Inside each epoxy pole of a 12 kV breaker, one part must carry the vacuum interrupter by its fixed stem, lead 630 A (20 kA for 4 s) on to the upper terminal, and give off heat to the air rising past. From its underside and the pole's axis: an M10 screw with a 23 mm washer draws the stem's 39 mm copper face up against the centre; four epoxy ribs with M8 threads meet the underside at ±49 mm sideways and ±28 fore and aft; the 64 mm terminal meets an upright face 55 mm behind the axis, centred 32 mm up, by two M8 screws 36 mm apart that enter 16 mm. The pole's bore is 133 mm and its cap lies 105 mm above the underside; closed contacts push the stem up with 1,900 N, and 9,000 parts are needed a year.

Support, conductor and cooler come together in one gravity die casting of A356, because fins and terminal block cost little extra in the mould. The underside and the terminal's face are milled flat and silvered, since they carry the current.

The base is a disc, 128 mm across and 13 thick, cut flat at the rear. Treated as a beam between its screws it sees 1,900 N x 98 mm / 4 / 2,590 mm³ = 18 MPa. Round the rear half of the stem there are 735 mm² of metal, so 630 A make 0.9 A/mm².

A block 64 mm high backs the terminal and is deep enough for M8 threads of 19 mm.

Five upright fins rise to 56 mm. They are 7.6 mm thick at the root and taper by 2° a side to leave the mould. Two vents at least 16 mm wide let air through the disc to them, besides the gap of about 3 mm round its rim.

The part in CadQuery (millimetres):

```python
"""Upper seat. Carries the interrupter; its fins give the heat to the rising air"""

import math
import cadquery as cq

TERMINAL_Z = (237, 512)
TERMINAL_SCREW_X = 18
SEAT_BOLTS = [(x, y) for x in (-49, 49) for y in (-28, 28)]
SEAT_R, SEAT_T, SEAT_FACE = 64, 12, 55
SEAT_VENTS = [(-49, 0), (49, 0)]
SEAT_FINS = [(0, -58, -18), *[(s * x, front, rear) for x, front, rear in ((19.5, -53, 22), (34.5, -46, 22)) for s in (-1, 1)]]  # x, from and to y
CAST_STOCK, CAST_DRAFT = 1.5, 2
LEDGE_Z = (292, 480)  # ends of the inner ribs that carry the seats
PITCHES = {3: 0.5, 4: 0.7, 5: 0.8, 6: 1, 8: 1.25, 10: 1.5, 12: 1.75}


def boss(d, z, *spots):
    """Cylinders between two heights."""
    return (
        cq.Workplane("XY", origin=(0, 0, z[0]))
        .pushPoints(spots or [(0, 0)])
        .circle(d / 2)
        .extrude(z[1] - z[0])
    )


def tap(body, d, depth, *places, point=140):
    """Blind threads; the core drill goes two pitches deeper."""
    core = round(d - PITCHES[d], 1) / 2
    end = depth + 2 * PITCHES[d]
    tip = end + core / math.tan(math.radians(point / 2))
    for at in places:
        body = body.cut(
            cq.Workplane("XY", origin=at)
            .polyline([(0, 0), (d / 2, 0), (d / 2, -depth), (core, -depth), (core, -end), (0, -tip)])
            .close()
            .revolve(360, (0, 0), (0, 1))
        )
    return body


def seat_casting(block_h):
    """A disc with the block for the terminal; it has stock under z = 0, on the block's face and under the screws."""
    face, top = SEAT_FACE + CAST_STOCK + 3, SEAT_T + 1
    half = math.sqrt(SEAT_R**2 - face**2)
    casting = (
        cq.Workplane("XY", origin=(0, 0, -CAST_STOCK))
        .moveTo(-half, face)
        .threePointArc((0, -SEAT_R), (half, face))
        .close()
        .extrude(top + CAST_STOCK, taper=CAST_DRAFT)
        .faces(">Z")
        .edges("%CIRCLE")
        .fillet(3)
    )
    block = (
        cq.Workplane("XY", origin=(0, (27 + face) / 2, -CAST_STOCK))
        .placeSketch(cq.Sketch().rect(64, face - 27).vertices().fillet(7))
        .extrude(block_h + CAST_STOCK, taper=CAST_DRAFT)
    )
    casting = (
        casting.union(block)
        .edges(cq.selectors.BoxSelector((-33, 20, top - 0.01), (33, 55, top + 0.01)))
        .fillet(2)
        .faces(">Z")
        .edges()
        .fillet(3)
    )
    casting = casting.intersect(
        cq.Workplane("XY", origin=(0, 0, -CAST_STOCK))
        .circle(SEAT_R + 0.1)
        .extrude(block_h + CAST_STOCK, taper=CAST_DRAFT)
    )
    for x, y in SEAT_VENTS:
        vent = cq.Solid.makeCone(8, 9, top + CAST_STOCK, pnt=cq.Vector(x, y, -CAST_STOCK))
        casting = casting.cut(cq.Workplane(obj=vent))
    return casting


def machine_seat(body, terminal_z):
    """Both faces, the four bolt holes and the terminal's threads."""
    body = (
        body.cut(cq.Workplane("XY", origin=(0, 0, -CAST_STOCK)).box(140, 140, CAST_STOCK, centered=(True, True, False)))
        .cut(cq.Workplane("XY", origin=(0, SEAT_FACE, 0)).box(140, 15, 100, centered=(True, False, False)))
        .cut(boss(9, (-10, 100), *SEAT_BOLTS))
        .cut(boss(16, (SEAT_T, SEAT_T + 2), *SEAT_BOLTS))
    )
    return tap(body, 8, 19, *[(s * TERMINAL_SCREW_X, SEAT_FACE, terminal_z) for s in (-1, 1)])


def upper_seat_casting():
    high = 2 * (TERMINAL_Z[1] - LEDGE_Z[1])
    casting = seat_casting(high)
    for x, front, rear in SEAT_FINS:
        fin = (
            cq.Workplane("XY", origin=(x, (front + rear) / 2, SEAT_T))
            .slot2D(rear - front, 7.6, 90)
            .extrude(high - SEAT_T - 8, taper=CAST_DRAFT)
            .faces(">Z")
            .edges()
            .fillet(1.6)
        )
        foot = cq.selectors.BoxSelector(
            (x - 4, front - 0.5, SEAT_T + 0.9), (x + 4, rear + 0.5, SEAT_T + 1.1), boundingbox=True
        )
        casting = casting.union(fin).edges(foot).fillet(1.6)
    return casting


seat = machine_seat(upper_seat_casting(), TERMINAL_Z[1] - LEDGE_Z[1])
seat = seat.cut(boss(11, (-10, 100))).cut(boss(30, (SEAT_T, SEAT_T + 2)))

result = seat
```
